Scissors on a picking hand cut cucumber stalks about 5 mm thick. This is the blade that stands still; 30 a year, wet with sap all day.

Datum: the pivot, y pointing out toward the fruit, z up from this blade's underside. The pivot is a 5 mm shoulder screw. The moving blade slides on this one's upper face and closes from +x, driven with up to 4.1 N m. Two posts on the housing stand on the upper face at (±17.7, −10) and take 2.9 mm tapping screws from below.

Suction cup and fingers hold the fruit so that its stalk stands at x = 0, between y = 23 and 38 depending on thickness. The cut must not push it aside, and a stalk that arrives off-centre should be led in.

A 5 mm stalk centred on x = 0 reaches to −2.5, so that is where I put the edge: the stalk just touches it and isn't pushed aside. The straight edge runs from y = 19 to 40, over all the stalk positions. Beyond it the blade flares out to a point at x = −15, y = 55, which leads stray stalks in.

The bevel of 30° is on the underside, so the upper face stays flat for the moving blade.

420 stainless can be hardened and stands sap. The blank is cut by laser from 1.52 mm sheet, then hardened and ground.

At stall the stalk at y = 38 sees 4.1 / 0.038 = 108 N. At the neck, 7.2 wide and 23 back, that makes about 190 MPa, which hardened steel carries easily.

The base is 44 by 30, with a 5.1 mm pivot hole and two 3.2 mm screw holes.

The model, in FreeCAD:

```python
"""Fixed blade."""

from math import radians, tan

import FreeCAD as App
import Part
from FreeCAD import Vector

UP = Vector(0, 0, 1)
SIDES = (1, -1)  # toward +x and -x
SKIN = 1.52
BLADE_Y = 150
BLADE_LENGTH = 55
BLADE_BEVEL = 30
BLADE_SCREWS = [(s * 17.7, 140) for s in SIDES]


def holes(solid, points, way, d, depth):
    return solid.cut([Part.makeCylinder(d / 2, depth, Vector(*p), way) for p in points])


def prism(points, way):
    return Part.Face(Part.makePolygon(points + points[:1])).extrude(way)


def slab(x0, x1, y0, y1, length, r):
    box = Part.makeBox(x1 - x0, y1 - y0, length, Vector(x0, y0, 0))
    return box.makeFillet(r, [e for e in box.Edges if e.BoundBox.ZLength > length / 2])


BLADE_HEEL, BLADE_FLARE, BLADE_PIVOT = 19, 15, 5.1
BLADE_EDGE = {-1: -2.5, 1: -3.5}  # x of the fixed and the moving edge: a stalk in the middle of cup and fingers just touches the fixed one


def blade(s):
    """A blade along y; s is the side of its back. The fixed one flares to a point, to lead the stalk in. The bevels lie on the outer faces."""
    edge = s * BLADE_EDGE[s]
    back, run, (flat, outer) = edge + 10.5, SKIN / tan(radians(BLADE_BEVEL)), (0, SKIN)[::s]
    tip = [(back, 30), (edge + 4, BLADE_LENGTH), (edge, BLADE_LENGTH)] if s > 0 else [(back, 34), (BLADE_FLARE, BLADE_LENGTH), (edge, BLADE_LENGTH - 15)]
    outline = [(edge, BLADE_HEEL), (edge + 3.3, BLADE_HEEL), (edge + 3.3, 0), (back, 0), *tip]
    body = prism([Vector(s * x, y, 0) for x, y in outline], UP * SKIN)
    section = [(edge, flat), (edge + run, outer), (edge, outer)]
    bevel = prism([Vector(s * x, BLADE_LENGTH, z) for x, z in section], Vector(0, BLADE_HEEL - BLADE_LENGTH, 0))
    return body.cut(bevel)


part = blade(-1).fuse(slab(-22, 22, -15, 15, SKIN, 4)).removeSplitter()
part = holes(part, [(0, 0, 0)], UP, BLADE_PIVOT, SKIN)
part = holes(part, [(x, y - BLADE_Y, 0) for x, y in BLADE_SCREWS], UP, 3.2, SKIN)

result = part
Part.show(result)
```
